Three heating coils in an immersion heater run in parallel. This part joins one end of each to a single supply lead.

- Three M3 pins stand upright at (−7.5, 0), (7.5, 0) and (15, −13) mm. Each clamps the part between a nut with 5.5 mm flats below and a 7 mm spring washer and nut above.
- Pin positions vary by a few tenths.
- The lead ends in an insulated push-on connector for a 6.3 × 0.8 tab, 9 × 4 mm outside. It is pushed on along the pins, from above.
- An insulating sleeve, 8 mm across, stands at (0, −13).
- The earthed wall is a cylinder of 22.5 mm radius about (0, −13). Keep 3 mm of air to it.
- Total current is 8.7 A.
- Two per heater, 20,000 a year.

Brass C260 conducts well, bends without cracking and suits a push-on tab. The tab fixes the sheet at 0.8 mm, so one blank makes everything: pierced and blanked in a compound die, then the tab turned up.

Two arms, 7 mm wide, follow the pins at 120°. Their rounded end corners reach 18.7 mm from the cylinder's axis, which leaves 3.8 mm of air. The holes are 3.8 mm, so each pin may stand 0.4 mm off its place. Pushed over by that much, the link still has 3.4 mm of air.

The tab rises between the first two pins, on the inner side. Its middle lies 5.5 mm from their line, so the connector clears both the nuts and the sleeve. The bend's inner radius is one thickness. The tab is 8 mm long, with bevelled corners and a 1.7 mm detent hole for the connector. At that hole 8.7 A passes through 4.6 × 0.8 mm, or 2.4 A/mm².

The part in OpenSCAD (millimetres):

```openscad
// Link.

$fn = 96;

LEG_PITCH = 15;
ROW = LEG_PITCH * sin(60);
LINK_T = 0.8;
LINK_W = 7;
LINK_HOLE = 3.8;
TAB_ROOT = 4.3;
// 6.3 x 0.8 tab, IEC 61210
TAB_W = 6.3;
TAB_L = 8;
TAB_BEVEL = 1;
DETENT_D = 1.7;
DETENT_AT = 4.5;
LINK_PINS = [[-LEG_PITCH / 2, 0], [LEG_PITCH / 2, 0], [LEG_PITCH, -ROW]];

bend_y = -TAB_ROOT;
bend_z = 2 * LINK_T;
eps = 0.01;

// Points of an arc about a centre, both ends included
function arc(centre, r, start, sweep) =
    let (steps = max(1, round($fn * abs(sweep) / 360)))
    [for (i = [0 : steps]) centre + r * [cos(start + sweep * i / steps), sin(start + sweep * i / steps)]];

// Points of one corner, rounded between its neighbours
function round_corner(before, corner, after, r) =
    r == 0 ? [corner] :
    let (
        u = (before - corner) / norm(before - corner),
        v = (after - corner) / norm(after - corner),
        angle = acos(u * v),
        centre = corner + (u + v) / norm(u + v) * r / sin(angle / 2),
        from = corner + u * r / tan(angle / 2) - centre
    )
    arc(centre, r, atan2(from.y, from.x), -sign(cross(u, v)) * (180 - angle));

// Outline through corners given as [x, y, radius]
function rounded(corners) =
    let (n = len(corners), xy = [for (c = corners) [c.x, c.y]])
    [for (i = [0 : n - 1])
        each round_corner(xy[(i + n - 1) % n], xy[i], xy[(i + 1) % n], corners[i].z)];

// Two arms at 120 degrees, over three neighbouring pins, with a tab of these corners on the inside of the first.
function link_outline(tab) =
    let (
        w = LINK_W / 2,
        first = LINK_PINS[0],
        middle = LINK_PINS[1],
        last = LINK_PINS[2],
        knee = w * tan(30),
        along = [w * cos(60), -w * sin(60)],
        across = [w * cos(30), w * sin(30)],
        inner = last + along - across,
        outer = last + along + across,
        side = [[TAB_W / 2, -w, 0.4], each tab]
    )
    [
        [first.x - w, w, 3],
        [first.x - w, -w, 3],
        for (c = side) [-c.x, c.y, c.z],
        for (i = [len(side) - 1 : -1 : 0]) side[i],
        [middle.x - knee, -w, 2],
        [inner.x, inner.y, 3],
        [outer.x, outer.y, 3],
        [middle.x + knee, w, 3]
    ];

// Flat plate with rounded corners and pin holes
module link() {
    linear_extrude(LINK_T)
        difference() {
            polygon(rounded(link_outline([[TAB_W / 2, -TAB_ROOT, 0]])));
            for (pin = LINK_PINS)
                translate(pin) circle(d = LINK_HOLE);
        }
}

// Side view of the tab, with its root reaching into the plate
module tab_side() {
    top = bend_z + TAB_L + eps;
    polygon([
        [bend_y + eps, 0],
        each arc([bend_y, bend_z], 2 * LINK_T, 270, -90),
        [bend_y - 2 * LINK_T, top],
        [bend_y - LINK_T, top],
        each arc([bend_y, bend_z], LINK_T, 180, 90),
        [bend_y + eps, LINK_T]
    ]);
}

// Front view of the tab, with bevelled tip and detent hole
module tab_front() {
    top = bend_z + TAB_L;
    difference() {
        polygon([
            [-TAB_W / 2, -eps],
            [TAB_W / 2, -eps],
            [TAB_W / 2, top - TAB_BEVEL],
            [TAB_W / 2 - TAB_BEVEL, top],
            [-TAB_W / 2 + TAB_BEVEL, top],
            [-TAB_W / 2, top - TAB_BEVEL]
        ]);
        translate([0, top - DETENT_AT]) circle(d = DETENT_D);
    }
}

// Tab, bent up from the plate
module tab() {
    intersection() {
        rotate([90, 0, 90])
            linear_extrude(TAB_W + 2 * eps, center = true) tab_side();
        translate([0, bend_y, 0])
            rotate([90, 0, 0])
                linear_extrude(6 * LINK_T, center = true) tab_front();
    }
}

union() {
    link();
    tab();
}
```
